- Needed: a bearing carrier that also closes one side of a robot forearm's nose. 50 a year.
- Datum: the faced outside of the forearm's aluminium wall, z outward. The wall is 2.5 mm thick there and bored 62 mm.
- Behind it lies a 4 mm steel ring with ten M4 threads on a 74 mm circle; the screws are M4 x 10. The faced spot is 86 mm across.
- Bearing: sealed 6202, 15 x 35 x 11 mm, pressed in from outside. Its journal has a 19 mm shoulder on the inner side and a circlip outside, which must stay within reach. The journal's shaft can float along its axis.
- Radial load from a chain sprocket: at most 0.75 kN.
- Inside, 30 mm of depth is free. Outside there is paint mist and solvent.

The wall is far too thin to hold an 11 mm bearing, so the cap brings its own seat. It is turned from 6061 and anodised against the solvent. The bearing's seat is masked, as the layer would tighten its press fit by 0.01 to 0.02 mm.

A 61.96 mm spigot centres it in the wall's bore and reaches 10 mm inward. An 84 mm flange, 3 mm thick, lies on the faced spot. With 3 mm of flange and 2.5 mm of wall, an M4 x 10 screw fills the ring's whole thread.

The bearing's seat is 0.012 mm under size and ends flush with the flange, so the circlip can be fitted from outside. At the inner end a 2 mm lip with a 30 mm bore stops the outer ring and clears the 19 mm shoulder.

Round the bearing 13.5 mm of metal remain, so 0.75 kN on a seat of 35 x 11 mm is only 2 MPa.

The model, in build123d:

```python
"""Wrist cap. z = 0 is the forearm's middle plane and z points outward; the wall's faced outside lies at z = 58.5."""

import math
from build123d import *

PLAY = 0.04
TIGHT = 0.012
EDGE = 0.5
CLEAR = {3: 3.4, 4: 4.5, 5: 5.5, 6: 6.6, 8: 9, 10: 11, 12: 13.5, 20: 22}
FORE_W = 118
WRIST_PILOT = 62
WRIST_BOLTS = 37
WRIST_FLANGE = 84
SPOT_FACE = (WRIST_FLANGE + 2, 0.5)  # diameter and depth of the faced spot under the cap
WRIST_SEAT = FORE_W / 2 - SPOT_FACE[1]
ROLL_RACE = (15, 35, 11)
CAP_T = 3
CAP_RACE = WRIST_SEAT + CAP_T - ROLL_RACE[2]
UNDER = (Align.CENTER, Align.CENTER, Align.MAX)


def polar(r, angle, centre=(0, 0)):
    return centre[0] + r * math.cos(math.radians(angle)), centre[1] + r * math.sin(math.radians(angle))


def spots(points, z=0):
    return [Pos(x, y, z) for x, y in points]


def circle_of(r, count, z=0, start=45, centre=(0, 0)):
    return spots([polar(r, start + 360 * k / count, centre) for k in range(count)], z)


def within(frame, seats, lift=0):
    return [frame * seat * Pos(0, 0, lift) for seat in seats]


def holes(seats, d, depth):
    """Holes that go down from each seat."""
    with Locations(*seats):
        Cylinder(d / 2, depth, align=UNDER, mode=Mode.SUBTRACT)


def outline(corners, plane=Plane.XY, inset=0):
    """A polygon of (x, y) or (x, y, corner radius)."""
    turning = sum(a[0] * b[1] - a[1] * b[0] for a, b in zip(corners, [*corners[1:], corners[0]]))
    with BuildSketch(plane) as shape:
        Polygon(*[c[:2] for c in corners][::1 if turning > 0 else -1], align=None)
        for x, y, *radius in corners:
            if radius:
                fillet(shape.vertices().sort_by_distance((x, y, 0))[0], radius[0])
        if inset:
            offset(amount=-inset)
    return shape.sketch


def turned(z0, outside, inside=0, edge=EDGE):
    """Revolves steps of (diameter, up to z) that begin at z0, with lead-in chamfers. inside is a bore, or steps too."""
    def corners(steps):
        starts = [z0, *(z for _, z in steps)]
        return [Vector(d / 2, z) for (d, end), start in zip(steps, starts) for z in (start, end)]

    points = corners(outside) + corners(inside if isinstance(inside, list) else [(inside, outside[-1][1])])[::-1]
    profile = []
    for before, point, after in zip([points[-1], *points], points, [*points[1:], points[0]]):
        into, out = point - before, after - point
        if edge and point.X and into.cross(out).Z > 0 and min(into.length, out.length) > 2.5 * edge:
            profile += [point - into.normalized() * edge, point + out.normalized() * edge]
        else:
            profile.append(point)
    revolve(outline([(p.X, p.Y) for p in profile], Plane.XZ), Axis.Z)


WRIST_SEATS = circle_of(WRIST_BOLTS, 10, start=90)

face = WRIST_SEAT + CAP_T
with BuildPart() as cap:
    turned(CAP_RACE - 2, [(WRIST_PILOT - PLAY, WRIST_SEAT), (WRIST_FLANGE, face)], [(30, CAP_RACE), (ROLL_RACE[1] - TIGHT, face)])
    holes(within(Pos(), WRIST_SEATS, face), CLEAR[4], CAP_T)

result = cap.part
```
